This end piece joins a servo motor to its machine and carries the front shaft bearing; 6,000 are needed a year. Measured from the mounting face, it enters the machine's 95 mm recess, 3.5 mm deep, takes four M8 bolts on a 115 mm circle at 45 degrees, and holds a 52 x 15 mm bearing from 10 to 25 mm behind the face, fixed both ways along the shaft. Behind it, at 9.4 mm, stands a 98.3 mm square tube with an 89 mm bore, M4 threads at (±26, 44.7) mm and at the same places turned by quarter turns, and a 3 mm pin at (15, -45.8) that stands out 4 mm; the winding's resin begins at 29 mm, the bearing brings 650 N of radial load, the motor reacts 10.2 Nm, and the joint must keep dust out at about 110 °C.

Pilot, bearing seat and tube spigot must share one axis, and the space between them should be hollow. That suits a die casting in A380, turned from both sides with 0.6 mm of stock.

The bearing sits against a shoulder at 25 mm, and a circlip groove 55 mm across holds it from the front. A hub carries the seat. A 3 mm floor and four pads tie it to the pilot ring; the pads lie at 45 degrees, in line with the bolts, and are cored from behind to keep the walls even.

The spigot is 7 mm long with 0.06 mm of play in the tube, and its groove takes a 1.5 mm O-ring at 1.2 mm depth. Since the spigot centres the piece, the pin's hole is 3.2 mm and only clocks it. The M4 heads sit on seats 5.8 mm behind the mounting face, so that their 4 mm height stays clear of the machine.

CAD program (build123d, mm):

```python
"""Front shield."""

from functools import cache
from math import cos, radians, sin, sqrt, tan
from build123d import *

FRAME, FLANGE_T, FLANGE_CORNER_R = 98.3, 9.4, 7
HALF = FRAME / 2
BOLT_CIRCLE, BOLT_HOLE_D = 115, 10
PILOT_D, PILOT_H, PILOT_BORE = 95, 2.7, 84
STOCK = 0.6  # on the machined faces of the castings
LEAD_IN = 0.5
TIE_NEAR, TIE_FAR = 26, 44.7  # M4 screws that hold the end castings
FRONT_DOWEL = (15, -45.8)
DOWEL_DEPTH = 4.5
DOWEL_CLEARANCE = 3.2  # in the castings: the spigot centres them, and the dowel only clocks them
SPIGOT_PLAY = 0.06
O_GROOVE_W = 2
O_GROOVE_DEPTH = 1.2
CLEARANCE = {2: 2.4, 2.5: 2.9, 3: 3.4, 4: 4.5}
FRONT_BEARING = (20, 28, 52, 15)  # 6304
FRONT_BEARING_X = 10
SHOULDER_X = FRONT_BEARING_X + FRONT_BEARING[3]
CIRCLIP_GROOVE_D = 55
CIRCLIP_GROOVE_W = 2.15
HUB_FACE_X, HUB_R, HUB_END_X, HUB_LIP_R = -1.5, 29.7, 27.5, 22.5
PAD_X, PAD_W, POCKET_FLOOR_X, SHIELD_WALL = 0.4, 20, 19.5, 3
SCREW_SEAT_X, SCREW_NOTCH_R = 5.8, 3.8
EJECTOR_D, EJECTOR_R, EJECTOR_GAP = 6.5, 36.3, 10.4
FRONT_SPIGOT_L, FRONT_GROOVE_X = 7, 12
FRONT_BORE = 89


def spun(point, angle):
    """A point (x, y, ...) turned about the origin."""
    x, y, *rest = point
    c, s = cos(radians(angle)), sin(radians(angle))
    return (x * c - y * s, x * s + y * c, *rest)


def mirrored(half):
    """An outline from its right half."""
    return half + [(-x, *rest) for x, *rest in reversed(half)]


def corner_arc(before, corner, after, radius):
    """Start, middle and end of the arc that rounds a corner."""
    back, ahead = (before - corner).normalized(), (after - corner).normalized()
    half_angle = radians(back.get_angle(ahead)) / 2
    reach = radius / tan(half_angle)
    middle = corner + (back + ahead).normalized() * (radius / sin(half_angle) - radius)
    return corner + back * reach, middle, corner + ahead * reach


def outline(corners, plane=Plane.XY):
    """A sketch through corners (x, y) or (x, y, radius)."""
    points = [Vector(c[0], c[1]) for c in corners]
    arcs = [
        corner_arc(points[k - 1], points[k], points[(k + 1) % len(points)], c[2]) if len(c) > 2 else (points[k],)
        for k, c in enumerate(corners)
    ]
    with BuildSketch(plane) as sketch:
        with BuildLine():
            for k, arc in enumerate(arcs):
                Line(arcs[k - 1][-1], arc[0])
                if len(arc) > 1:
                    ThreePointArc(*arc)
        make_face()
    return sketch.sketch


def half_section(corners):
    """A sketch through (radius, z), to be revolved about z."""
    return outline(corners, Plane.XZ)


def ring_section(bore, outside, start, end):
    return half_section([(bore / 2, start), (outside / 2, start), (outside / 2, end), (bore / 2, end)])


def hole_section(d, depth):
    """A blind hole that enters at z = 0 and ends in the drill's point."""
    return half_section([(0, 0), (d / 2, 0), (d / 2, -depth), (0, -depth - 0.18 * d)])


def blind_hole(d, depth):
    with BuildPart() as hole:
        revolve(hole_section(d, depth), Axis.Z)
    return hole.part


def level(z):
    return Plane.XY.offset(z)


DOWN = (Align.CENTER, Align.CENTER, Align.MAX)
QUARTERS = (0, 90, 180, 270)
FRONT_TIES = [spun((side * TIE_NEAR, TIE_FAR), angle) for angle in QUARTERS for side in (1, -1)]


def shield_pad():
    """One of the four pads that tie the bearing hub to the pilot, along +x."""
    flank = [(PAD_W / 2 + 1.2, POCKET_FLOOR_X + 2), (PAD_W / 2 - 0.1, HUB_FACE_X)]
    with BuildPart() as pad:
        revolve(half_section([
            (HUB_R - 1, PAD_X - 0.8), (HUB_R + 1.6, PAD_X - 0.8), (HUB_R + 1.9, PAD_X), (PILOT_BORE / 2 + 0.6, PAD_X),
            (PILOT_BORE / 2 + 0.6, POCKET_FLOOR_X + 1), (HUB_R - 1, POCKET_FLOOR_X + 1),
        ]), Axis.Z)
        extrude(outline(mirrored(flank), Plane.YZ), HALF, mode=Mode.INTERSECT)
        with Locations((EJECTOR_R, 0, PAD_X)), GridLocations(0, EJECTOR_GAP, 1, 2):
            Cylinder(EJECTOR_D / 2, 0.4, mode=Mode.SUBTRACT)
    return pad.part


def pad_core():
    mouth = POCKET_FLOOR_X + SHIELD_WALL + 1
    with BuildPart() as core:
        with BuildSketch(level(mouth)):
            RectangleRounded(9, 15, 2.5)
        extrude(amount=PAD_X + SHIELD_WALL - mouth, taper=2)
        fillet(core.edges().group_by(Axis.Z)[0], 1)
    return core.part


def screw_notches():
    """The seats of two front screws on one side of the flange, and the pilot's reliefs beside them."""
    wall = TIE_NEAR + SCREW_NOTCH_R + 0.25
    slope = TIE_NEAR + TIE_FAR - (wall - TIE_NEAR) * sqrt(2)
    beyond = HALF + 3
    seat = [(slope - beyond, beyond), (wall, slope - wall, wall - TIE_NEAR), (wall, HALF - 1.2, 2), (wall + 5, beyond)]
    relief = [spun((0, 49.5), -21), spun((0, 44.7, 1.2), -23.5), spun((0, 45, 30), -30.2), spun((0, 44.7, 1.2), -37), spun((0, 49.5), -39.5)]
    with BuildPart() as notches:
        extrude(outline(seat, level(-STOCK - 0.2)), SCREW_SEAT_X + STOCK + 0.2, taper=2)
        extrude(outline(relief, level(-PILOT_H - 1)), PILOT_H + 1 - STOCK, taper=4)
        mirror(about=Plane.YZ)
    return notches.part


@cache
def front_shield_casting():
    seat_r, spigot_r = FRONT_BEARING[2] / 2, FRONT_BORE / 2
    back, spigot_end, floor_back = FLANGE_T + STOCK, FLANGE_T + FRONT_SPIGOT_L, POCKET_FLOOR_X + SHIELD_WALL
    with BuildPart() as casting:
        with BuildSketch(level(back)):
            RectangleRounded(FRAME, FRAME, FLANGE_CORNER_R)
        extrude(amount=-(FLANGE_T + 2 * STOCK), taper=1)
        # Pilot, spigot and hub
        revolve(half_section([
            (0, -PILOT_H - STOCK), (PILOT_D / 2 + 0.45, -PILOT_H - STOCK), (PILOT_D / 2 + STOCK, 0),
            (spigot_r + 0.65, back - 1), (spigot_r + 0.4, spigot_end), (spigot_r - 0.8, spigot_end),
            (spigot_r - 1, floor_back, 2.5), (HUB_R + 0.8, floor_back, 0.8), (HUB_R + 0.6, HUB_END_X, 1.5), (0, HUB_END_X),
        ]), Axis.Z)
        # Bearing bore, and the trough round the hub
        revolve(half_section([
            (0, -PILOT_H - 1), (PILOT_BORE / 2 + 0.05, -PILOT_H - 1), (PILOT_BORE / 2 - 0.7, POCKET_FLOOR_X, 1.2),
            (HUB_R + 3, POCKET_FLOOR_X, 3), (HUB_R, HUB_FACE_X, 0.6), (seat_r - 0.3, HUB_FACE_X),
            (seat_r - 0.8, SHOULDER_X - STOCK, 0.8), (HUB_LIP_R + 0.2, SHOULDER_X - STOCK), (HUB_LIP_R, HUB_END_X), (0, HUB_END_X),
        ]), Axis.Z, mode=Mode.SUBTRACT)
        with PolarLocations(0, 4, 45):
            add(shield_pad())
        # The pads are cored from behind
        with PolarLocations(EJECTOR_R - 0.2, 4, 45):
            add(pad_core(), mode=Mode.SUBTRACT)
        with PolarLocations(0, 4):
            add(screw_notches(), mode=Mode.SUBTRACT)
        # The flange is cored where the tube covers it
        with BuildSketch(level(back)):
            for middle, reach in ((0, 13.5), (45, 9)):
                with PolarLocations(0, 4, middle):
                    SlotArc(Edge.make_circle(spigot_r + 1.9, start_angle=-reach, end_angle=reach), 2.2)
        extrude(amount=-6.5, taper=3, mode=Mode.SUBTRACT)
        with Locations((0, 0, back)), PolarLocations(BOLT_CIRCLE / 2, 4, 45):
            Cone(BOLT_HOLE_D / 2 - 0.25, BOLT_HOLE_D / 2 - 0.8, back + STOCK, align=DOWN, mode=Mode.SUBTRACT)
    return casting.part


seat_r, spigot_r, spigot_end = FRONT_BEARING[2] / 2, (FRONT_BORE - SPIGOT_PLAY) / 2, FLANGE_T + FRONT_SPIGOT_L
with BuildPart() as shield:
    add(front_shield_casting())
    # Mounting face and pilot
    revolve(half_section([
        (HUB_R, -5), (HUB_R, -PILOT_H), (PILOT_D / 2 - 0.3, -PILOT_H), (PILOT_D / 2, 0.3 - PILOT_H), (PILOT_D / 2, 0), (FRAME, 0), (FRAME, -5),
    ]), Axis.Z, mode=Mode.SUBTRACT)
    # Bearing seat and circlip groove
    revolve(half_section([
        (0, HUB_FACE_X), (seat_r + LEAD_IN, HUB_FACE_X), (seat_r, HUB_FACE_X + 1), (seat_r, SHOULDER_X), (0, SHOULDER_X),
    ]), Axis.Z, mode=Mode.SUBTRACT)
    revolve(ring_section(0, CIRCLIP_GROOVE_D, FRONT_BEARING_X - CIRCLIP_GROOVE_W, FRONT_BEARING_X), Axis.Z, mode=Mode.SUBTRACT)
    # Back face, spigot and O-ring groove
    revolve(half_section([
        (FRAME, FLANGE_T), (spigot_r, FLANGE_T), (spigot_r, spigot_end - 1), (spigot_r - LEAD_IN, spigot_end), (FRAME, spigot_end),
    ]), Axis.Z, mode=Mode.SUBTRACT)
    revolve(ring_section(FRONT_BORE - 2 * O_GROOVE_DEPTH, FRAME, FRONT_GROOVE_X, FRONT_GROOVE_X + O_GROOVE_W), Axis.Z, mode=Mode.SUBTRACT)
    with PolarLocations(BOLT_CIRCLE / 2, 4, 45):
        Hole(BOLT_HOLE_D / 2)
    with Locations(*FRONT_TIES):
        Hole(CLEARANCE[4] / 2)
    with Locations((*FRONT_DOWEL, FLANGE_T)):
        add(blind_hole(DOWEL_CLEARANCE, DOWEL_DEPTH), mode=Mode.SUBTRACT)

result = shield.part
```
